A small rubber bellows in our scroll saw blows dust off the cutting line. Its neck comes up through the frame's roof, and I need the piece that closes the neck, holds it there and connects the air hose.

Measure from the top of the neck's bead. The bead is 23 mm outside and 2 mm thick and lies on the roof. The roof is 2.5 mm thick with a 20.1 mm hole. The neck through it is 20 mm outside with a 0.9 mm wall. The hose is soft PVC, 3 mm inside, and leaves upward.

Air pulses both ways up to 27 times a second at low pressure. The joints must be tight without glue, and a hose must push on by hand. We build 12,000 saws a year.

The rubber itself can be the seal if something presses it against the edge of the hole. I mould a stepped plug in PP. It is 18.6 mm across under its flange, where the neck is 18.2 mm inside. That leaves 0.75 mm between plug and hole for a 0.9 mm wall, so the rubber is squeezed all round and cannot pull through.

The plug goes 4.5 mm down, exactly through bead and roof, and its tip tapers to 17.4 mm so that it finds the neck. The 23 mm flange covers the bead and is 1.5 mm thick.

The hose nipple tapers from 5 mm to 4 mm at its tip. The 3 mm hose stretches over it and grips without a clip. Its air hole starts at 2.6 mm and narrows slightly with the draft. The plug is hollow, with a wall of about 1.5 mm, to match the flange and avoid sink marks.

The model, in FreeCAD:

```python
"""Bellows cap. From its flange. It squeezes the bellows' neck against the housing, and its nipple takes the 3 mm hose."""

import math

import FreeCAD as App
import Part
from FreeCAD import Vector

DRAFT = 2
BELLOWS_WALL = 0.9
NECK_D = 20
BEAD_D = 23
CAP_T, CAP_NIPPLE = 1.5, 11


def drafted_pin(radius, z, height, draft):
    top = radius - height * math.tan(math.radians(draft))
    return Part.makeCone(radius, top, height, Vector(0, 0, z))


def cap_bore():
    neck = drafted_pin((NECK_D - 4.4) / 2, -4.5, 4.5, DRAFT)
    hose = drafted_pin(2.6 / 2, 0, CAP_NIPPLE, 0.6)
    return neck.fuse(hose)


r = NECK_D / 2 - BELLOWS_WALL + 0.2
rim_start = Vector(BEAD_D / 2, 0, CAP_T - 0.5)
rim_mid = Vector(
    BEAD_D / 2 - 0.5 + 0.5 * math.cos(math.radians(45)),
    0,
    CAP_T - 0.5 + 0.5 * math.sin(math.radians(45)),
)
rim_end = Vector(BEAD_D / 2 - 0.5, 0, CAP_T)

lower = Part.makePolygon([
    Vector(0, 0, -4.5),
    Vector(r - 0.6, 0, -4.5),
    Vector(r - 0.05, 0, -3.5),
    Vector(r, 0, 0),
    Vector(BEAD_D / 2, 0, 0),
    rim_start,
])
rim = Part.Arc(rim_start, rim_mid, rim_end).toShape()
upper = Part.makePolygon([
    rim_end,
    Vector(2.5, 0, CAP_T),
    Vector(2, 0, CAP_NIPPLE),
    Vector(0, 0, CAP_NIPPLE),
    Vector(0, 0, -4.5),
])
profile = Part.Face(Part.Wire(lower.Edges + [rim] + upper.Edges))
cap = profile.revolve(Vector(0, 0, 0), Vector(0, 0, 1), 360)

result = cap.cut(cap_bore()).removeSplitter()
Part.show(result)
```
